The last gear of a hobby servo is also its output shaft. With its lower face as zero, it is driven at 11.1 mm centres by a 10-tooth acetal pinion of module 0.6, 25 degrees, shift +0.4, and must turn 2.6 times slower. It runs on two 6 × 10 × 2.5 mm ball bearings: one round a fixed post that ends at 2.5, its lower face at 0; the other held in the cover, its lower face at 8.8. Between 5.0 and 8.3 another wheel passes 3.75 mm from the axis. Above the cover, from 12.2, it ends in a 25-tooth, 5.9 mm servo spline with a central screw for the wheel hub. At stall it gives 0.59 N m while the hub pulls sideways with 59 N; the air is −15 to 70 °C, and the drive lowers its torque when hot. 100,000 a year.

Gear, shaft and spline are one acetal moulding, so no joint has to carry 0.59 N m.

Twenty-six teeth give the 2.6:1. A 4.6 mm face carries 0.59 N m / 8.0 mm = 74 N, an estimated 55 MPa at the root against a yield of about 65. At 70 °C acetal yields at about 40, and the drive's lowered torque holds the root to 38.

The lower bearing hides in the gear's underside: its outer ring presses into a 9.92 mm recess. That puts the bearing almost level with the teeth and leaves the bearings 8.8 mm apart.

The shaft is 5.95 mm, so the upper bearing slips on. A shoulder stops 0.25 mm below that bearing and sets the end play. The hub under it has a radius of at most 3.45 mm beside the passing wheel, which clears it by 0.3 mm.

A 2.5 mm hole takes the hub's screw. Across the 5.45 mm spline root, less that hole, stall torque gives 19 MPa of shear. The hub is cored from below to keep the wall even.

The part in build123d (millimetres):

```python
"""Output gear. Names that end in _Z are heights above the surface that the servo stands on; the gear's lower face, GEAR_4_Z, is the finished part's zero."""

import math
from collections import namedtuple
from build123d import *

LEAD_IN = 0.3
ROOM_R, BLEND_R = 0.6, 0.35  # rounds at the blind ends of the core and the screw hole, and blends at the hub's foot and the core's mouth
Gear = namedtuple("Gear", "module teeth pressure_angle shift tip_d root_d")
WHEEL_4 = Gear(0.6, 26, 25, -0.04, 17, 14.3)
ROOT_BLEND = 0.3  # height of the blend at a tooth's root, in modules
FACE_1 = 1.1
FACE_2 = 1.5
FACE_4 = 4.6
WHEEL_GAP = 0.4
GEAR_1_Z = 22.5
GEAR_2_Z = GEAR_1_Z + FACE_1 + WHEEL_GAP
GEAR_3_Z = GEAR_4_Z = GEAR_2_Z + FACE_2 + WHEEL_GAP
BEARING_D, BEARING_OD, BEARING_B = 6, 10, 2.5
GEAR_PRESS = 0.08
BEARING_SLIP = 0.05
UPPER_BEARING_Z, OUTPUT_END_PLAY = 34.7, 0.25
SHAFT_SHOULDER_R, BORE_SHOULDER_R = 3.3, 4.5
SPLINE_TEETH, SPLINE_D, SPLINE_ROOT_D, SPLINE_TIP_R = 25, 5.9, 5.45, 0.6
SPLINE_Z, SPLINE_TOP_Z = 37.6, 42.3
HORN_HOLE_D, HORN_SINK_D, HORN_SINK_DEPTH = 2.5, 3.3, 0.5
HORN_HOLE_DEPTH, OUTPUT_CORE_D, OUTPUT_CORE_Z = 7, 3.4, 34.1
EDGE_R = 0.2
POST_TOP_Z = GEAR_4_Z + BEARING_B


def up(z):
    """A sketch plane at z that extrudes upward."""
    return Plane.XY.offset(z)


def spun(x, base, outline):
    """A solid of revolution about the upright axis at x, from corners (radius, height) or (radius, height, blend); base is the piece's own zero."""
    with BuildPart(mode=Mode.PRIVATE) as solid:
        with BuildSketch(Plane.XZ) as section:
            Polygon(*[(r, z - base) for r, z, *_ in outline], align=None)
            for r, z, *blend in outline:
                if blend:
                    fillet(section.vertices().sort_by_distance((r, z - base, 0))[0], *blend)
        revolve(axis=Axis.Z)
    return Pos(x, 0, 0) * solid.part


def teeth_outline(gear, turn=0.0):
    """An involute spur gear with rounded roots; a tooth lies on +x, turned by so many pitches."""
    angle = math.radians(gear.pressure_angle)
    base, tip, root = gear.module * gear.teeth / 2 * math.cos(angle), gear.tip_d / 2, gear.root_d / 2
    foot = root + ROOT_BLEND * gear.module
    start = max(foot, base)
    radii = [start + (tip - start) * (k / 4) ** 1.5 for k in range(5)]
    pitch, edges = 2 * math.pi / gear.teeth, []

    def point(r, middle, side):
        roll = math.acos(min(base / r, 1))
        half = (math.pi / 2 + 2 * gear.shift * math.tan(angle)) / gear.teeth + math.tan(angle) - angle - math.tan(roll) + roll
        return Vector(r * math.cos(middle + side * half), r * math.sin(middle + side * half))

    for k in range(gear.teeth):
        middle = (k + turn) * pitch
        for side in (-1, 1):
            edges.append(Edge.make_spline([point(r, middle, side) for r in radii]))
            if foot < base:
                edges.append(Edge.make_line(point(foot, middle, side), point(base, middle, side)))
        edges.append(Edge.make_three_point_arc(*(point(tip, middle, side) for side in (-1, 0, 1))))
        blend_ends = []
        for tooth, side in ((middle, 1), (middle + pitch, -1)):  # a blend from each flank down to the root circle
            flank_end = point(foot, tooth, side)
            heading = (flank_end - point(foot + 0.001, tooth, side)).normalized()
            across = heading.rotate(Axis.Z, -90 * side)
            blend = (foot**2 - root**2) / (2 * (root - flank_end.dot(across)))
            blend_ends.append((flank_end + across * blend).normalized() * root)
            edges.append(Edge.make_tangent_arc(flank_end, heading, blend_ends[-1]))
        edges.append(Edge.make_three_point_arc(blend_ends[0], (blend_ends[0] + blend_ends[1]).normalized() * root, blend_ends[1]))
    face = Face(Wire.combine(edges)[0])
    return face if face.normal_at().Z > 0 else -face


base = GEAR_4_Z
seat_r, seat_top, shaft_r = (BEARING_OD - GEAR_PRESS) / 2, base + BEARING_B, (BEARING_D - BEARING_SLIP) / 2
relief, hole_r, floor = POST_TOP_Z + 0.3, HORN_HOLE_D / 2, SPLINE_TOP_Z - HORN_HOLE_DEPTH
pitch, web, shoulder = 360 / SPLINE_TEETH, base + FACE_4, UPPER_BEARING_Z - OUTPUT_END_PLAY
with BuildPart() as gear:
    with BuildSketch(up(SPLINE_Z - base)):  # serrations with round crests and roots
        with BuildLine():
            flank = (SPLINE_D + SPLINE_ROOT_D) / 2
            for k in range(2 * SPLINE_TEETH):
                arc = ((flank, -0.5), (SPLINE_ROOT_D if k % 2 else SPLINE_D, 0), (flank, 0.5))
                ThreePointArc(*[Vector(d / 2, 0).rotate(Axis.Z, (k + part) * pitch / 2) for d, part in arc])
        make_face()
    extrude(amount=SPLINE_TOP_Z - SPLINE_Z)
    r = SPLINE_D / 2
    add(spun(0, base, [  # rounded tip
        (0, SPLINE_TOP_Z), (r - LEAD_IN, SPLINE_TOP_Z, SPLINE_TIP_R), (r + LEAD_IN, SPLINE_TOP_Z - 3 * SPLINE_TIP_R),
        (r + LEAD_IN, SPLINE_TOP_Z + 1), (0, SPLINE_TOP_Z + 1)]), mode=Mode.SUBTRACT)
    add(spun(0, base, [  # hub and seat of the upper bearing
        (0, base), (BORE_SHOULDER_R, base), (BORE_SHOULDER_R, web), (SHAFT_SHOULDER_R + 0.15, web, BLEND_R),
        (SHAFT_SHOULDER_R + 0.1, shoulder), (shaft_r, shoulder),
        (shaft_r, SPLINE_Z - LEAD_IN), (r + 0.01, SPLINE_Z), (0, SPLINE_Z)]))
    extrude(teeth_outline(WHEEL_4), FACE_4)
    add(spun(0, base, [  # seat of the lower bearing and the cored hub
        (0, base), (seat_r + LEAD_IN, base), (seat_r, base + LEAD_IN), (seat_r, seat_top), (BORE_SHOULDER_R, seat_top),
        (BORE_SHOULDER_R, relief, EDGE_R), (OUTPUT_CORE_D / 2, relief, BLEND_R),
        (OUTPUT_CORE_D / 2 - 0.1, OUTPUT_CORE_Z, ROOM_R), (0, OUTPUT_CORE_Z)]), mode=Mode.SUBTRACT)
    add(spun(0, base, [  # for the horn's thread-forming screw
        (0, floor), (hole_r - 0.06, floor, ROOM_R), (hole_r, SPLINE_TOP_Z - HORN_SINK_DEPTH), (HORN_SINK_D / 2, SPLINE_TOP_Z), (0, SPLINE_TOP_Z)]), mode=Mode.SUBTRACT)

result = gear.part
```
